- Clamps an aircraft's cross tube up against the underside of a deck, below a rail box. The tube carries a leg at its end.
- Datum: the deck's underside, on the tube's centre line. x runs along the rail, square to the tube.
- Tube: 10 mm square, with a 2 mm plate on each side, so 14 mm wide in all.
- Three M3 screws come down through box and deck at x = -22, 0 and 22 mm. The middle one also passes through the tube.
- Along the tube there is room for 7 mm, before the side plates deepen.
- Load: a sliding landing drags the leg's foot along x with 50 N, 248 mm below the datum.
- Number required: two, for a single build.

The drag tries to twist the tube about its own axis, 5 mm below the datum: 50 × 243 = 12,150 N mm. One screw through the tube can't hold that, so the saddle grips the tube's sides and hands the moment to the two end screws. At 44 mm apart, one of them is pulled with about 280 N, while the other end presses on the deck.

I laser-cut it from 6 mm 6061-T6 plate, which fits the 7 mm of room, and tap the three holes through the plate's edge. The end ears are 8 mm deep, so they offer up to 16 turns of thread and the screws need no nuts.

The slot is 14.2 mm wide and 10 mm deep. It closes round the tube and its plates with 0.2 mm of play, and its depth equals the tube's, so the tube is held against the deck. Below the slot, 8 mm of metal bridges the two sides and takes the middle screw. The underside tapers from 36 to 22 mm wide.

CAD program (OpenSCAD, mm):

```openscad
// Saddle. Closes round the cross tube and its gussets, and takes a leg's fore-and-aft moment into the rail box by screws 44 apart.

$fn = 96;

M3 = 3;
SADDLE_BOLTS = [-22, 0, 22];
TUBE = 10;
GUSSET_T = 2;
SADDLE_T = 6;
SADDLE_L = 52;
SADDLE_WEB = 8;
SADDLE_BELLY = [36, 22];
SADDLE_PLAY = 0.2;
SADDLE_R = 2;
eps = 0.01;

// x aft, y up from the deck's underside.
module saddle_outline() {
    top = 2 * SADDLE_R; // carried past the deck's underside, so that the corners there are cut sharp
    slot = TUBE + 2 * GUSSET_T + SADDLE_PLAY;
    right = [
        [SADDLE_BELLY[1] / 2, -TUBE - SADDLE_WEB],
        [SADDLE_BELLY[0] / 2, -SADDLE_WEB],
        [SADDLE_L / 2, -SADDLE_WEB],
        [SADDLE_L / 2, top]
    ];
    left = [for (i = [len(right) - 1 : -1 : 0]) [-right[i][0], right[i][1]]];

    difference() {
        offset(r = -SADDLE_R) offset(delta = SADDLE_R)
            offset(r = SADDLE_R) offset(delta = -SADDLE_R)
                polygon(concat(right, left));
        translate([-SADDLE_L / 2 - 1, 0])
            square([SADDLE_L + 2, top + 1]);
        translate([-slot / 2, -TUBE])
            square([slot, TUBE + 1]);
    }
}

module saddle() {
    difference() {
        linear_extrude(SADDLE_T) saddle_outline();
        for (x = SADDLE_BOLTS)
            translate([x, eps, SADDLE_T / 2])
                rotate([90, 0, 0])
                    cylinder(h = TUBE + SADDLE_WEB + 2 * eps, r = M3 / 2);
    }
}

saddle();
```
